Job: the large gear of a 9:1 first stage in a robot's forearm drive, running in oil. Its motor pinion has 14 teeth, module 1.5, shift +0.3, at 105 mm centre distance.

Along the layshaft, from the shoulder at 0:
- seat 25.06 ± 0.0045 mm, up to 38 mm
- motor pinion's teeth from 9 to 39 mm
- inner ring of a 25 × 47 bearing from 38 mm; only that ring may be touched

A parallel shaft lies 140 mm away. A lug turns round it at up to 106 mm radius, up to 7 mm along our shaft. Beyond the lug that shaft carries a 130 mm washer, up to 8 mm, and then a sleeve of 84 mm.

The layshaft passes 84 N m rated and 192 N m peak, in both directions. We hob but cannot grind teeth. Build rate: 1,500 a year.

9 · 14 gives 126 teeth, and a shift of −0.3 keeps the 105 mm centres. The tip diameter is 191.1 mm, which passes the 84 mm sleeve by 2.4 mm.

The wheel is turned from 16MnCr5, hobbed and case hardened, and its 25 mm bore is ground to H6. The flanks stay as hobbed, with 0.04 mm taken off each tooth for play.

The 20 mm rim starts 12 mm from the shoulder, 5 mm clear of the lug and 4 mm clear of the washer. The hub that sets it off is 60 mm, so the lug also passes it by 4 mm. On the other side a 32 mm collar meets only the bearing's inner ring.

A press fit carries the torque without a key. At the smallest interference, 0.042 mm, the pressure under the rim is about 170 MPa. Its 20 mm alone hold 0.12 · 170 · π · 25² / 2 · 20 = 400 N m, twice the peak.

The part in CadQuery (millimetres):

```python
"""Axis 4 lay wheel. Z runs along the layshaft toward the bearing; the shaft's shoulder lies at z = -234."""

import math
import cadquery as cq

LEAD = 0.5  # lead-in of bores and shaft ends

MID_WHEEL_4 = (1.5, 126, -0.3, 0.04)  # module, teeth, shift, backlash off each tooth
B32005_BORE = 25
CASE_FLOOR = -196
WHEEL_4_X = -236


def turned(profile):
    """Revolves a closed profile of (diameter, length) points."""
    return cq.Workplane("XZ").polyline([(d / 2, z) for d, z in profile]).close().revolve(360, (0, 0), (0, 1))


def tip_d(gear):
    m, z, x, _ = gear
    return m * (z + 2 + 2 * x)


def flank(gear):
    """(radius, half angle of the tooth) from root to tip of a 20 degree involute."""
    m, z, x, backlash = gear
    angle = math.radians(20)
    base, root, tip = m * z / 2 * math.cos(angle), tip_d(gear) / 2 - 2.25 * m, tip_d(gear) / 2
    half = (math.pi / 2 + 2 * x * math.tan(angle) - backlash / m) / z + math.tan(angle) - angle
    radii = [root + (tip + 0.05 - root) * k / 5 for k in range(6)]
    return [(r, half - math.tan(a) + a) for r in radii for a in [math.acos(min(base / r, 1))]]


def teeth(gear, start, end):
    """The gaps of a spur gear about Z; a tooth stands on +X."""
    m, z, _, _ = gear
    step = math.tau / z
    right = [(r * math.cos(half), r * math.sin(half)) for r, half in flank(gear)]
    left = [(r * math.cos(step - half), r * math.sin(step - half)) for r, half in flank(gear)]
    reach = tip_d(gear) / 2 + m
    over = (reach * math.cos(step / 2), reach * math.sin(step / 2))
    gap = (
        cq.Workplane("XY", origin=(0, 0, start))
        .spline(right)
        .lineTo(*over)
        .lineTo(*left[-1])
        .spline(left[-2::-1], includeCurrent=True)
        .close()
        .extrude(end - start)
        .val()
    )
    return cq.Workplane("XY").polarArray(0, 0, 360, z).eachpoint(lambda loc: gap.moved(loc))


MID_WHEEL_4_SPAN = (-222, -202)


def axis_4_lay_wheel_blank():
    start, end = MID_WHEEL_4_SPAN
    shoulder = WHEEL_4_X + 2
    tip, bore = tip_d(MID_WHEEL_4), B32005_BORE
    return turned([
        (60 - 2 * LEAD, shoulder),
        (60, shoulder + LEAD),
        (60, start),
        (tip - 2 * LEAD, start),
        (tip, start + LEAD),
        (tip, end - LEAD),
        (tip - 2 * LEAD, end),
        (32, end),
        (32, CASE_FLOOR - LEAD),
        (32 - 2 * LEAD, CASE_FLOOR),
        (bore + 2 * LEAD, CASE_FLOOR),
        (bore, CASE_FLOOR - LEAD),
        (bore, shoulder + LEAD),
        (bore + 2 * LEAD, shoulder),
    ])


result = axis_4_lay_wheel_blank().cut(teeth(MID_WHEEL_4, *MID_WHEEL_4_SPAN))
```
